On a sprayer cart, two vertical spray pipes hang on a 25 mm square steel tube that is raised by hand. Please design the fixed mast in which this tube slides. Heights are from the top of the 3 mm foot plate to which the mast is welded; the plate has a 10 mm drain in its middle.

The tube stands on the foot when lowered and rises 300. At 389 an M5 hand knob clamps it from one side, and an M5 screw from the opposite side limits its lift; their threaded bosses are welded on. At 528 a plate for two braces is welded on. The pipes' clamp comes down to 549. Fittings on the pipes pass 16.7 behind the mast's axis.

A snag can pull 200 N sideways at the top. Spray gets everywhere. One per cart, 150 carts a year.

The fittings passing 16.7 behind the axis limit the outside, and the 25 mm tube sets the inside. Square tube of 30 with a 2 mm wall fits between: its bore of 26 gives the sliding tube 0.5 a side, and 1.7 stays free behind.

Even with no help from the braces, 200 N at the top gives 109 N m at the foot, or 60 MPa, which mild steel S235 takes easily. A thicker wall would only eat the sliding clearance.

The length of 546 stops 3 short of the pipe clamp, for the longest guidance. A single 5.5 hole through both walls at 389 serves knob and stop screw, so the two line up. The tube's inner weld seam is scarfed off, or the slide would bind on it. The rest is sawing, and powder coating with the foot. The powder reaches only the first few centimetres of the bore, though, and spray runs in past the sliding tube: left bare, the bore would rust and the slide could jam in its 0.5. After coating, the whole bore must therefore be sprayed with cavity wax from the open top, before the sliding tube goes in.

The part in build123d (millimetres):

```python
"""Mast. Tube with its inner seam scarfed off, so that the sliding tube runs in it."""

from build123d import *

X = Vector(1, 0, 0)
Z = Vector(0, 0, 1)
CUT = Mode.SUBTRACT
CLEAR = {3: 3.4, 4: 4.5, 5: 5.5, 6: 6.6, 8: 9, 10: 11, 12: 13}  # ISO 273 clearance holes
TUBE_WALL, TUBE_R = 2, 4
MAST_W = 30
MAST_TOP = 924
FOOT_TOP = 378
KNOB_Z = 767
STOP_D = 5


def at(origin, z=Z, x=None):
    """A place, by its origin and the ways in which the piece's z and x point."""
    return Location(Plane(origin, x_dir=x, z_dir=z))


def box_section(wide, deep, wall=TUBE_WALL, radius=TUBE_R):
    with BuildSketch() as section:
        RectangleRounded(wide, deep, radius)
        RectangleRounded(wide - 2 * wall, deep - 2 * wall, radius - wall, mode=CUT)
    return section.sketch


with BuildPart() as mast:
    extrude(box_section(MAST_W, MAST_W), amount=MAST_TOP - FOOT_TOP)
    with Locations(at((0, 0, KNOB_Z - FOOT_TOP), X)):
        Hole(CLEAR[STOP_D] / 2)

result = mast.part
```
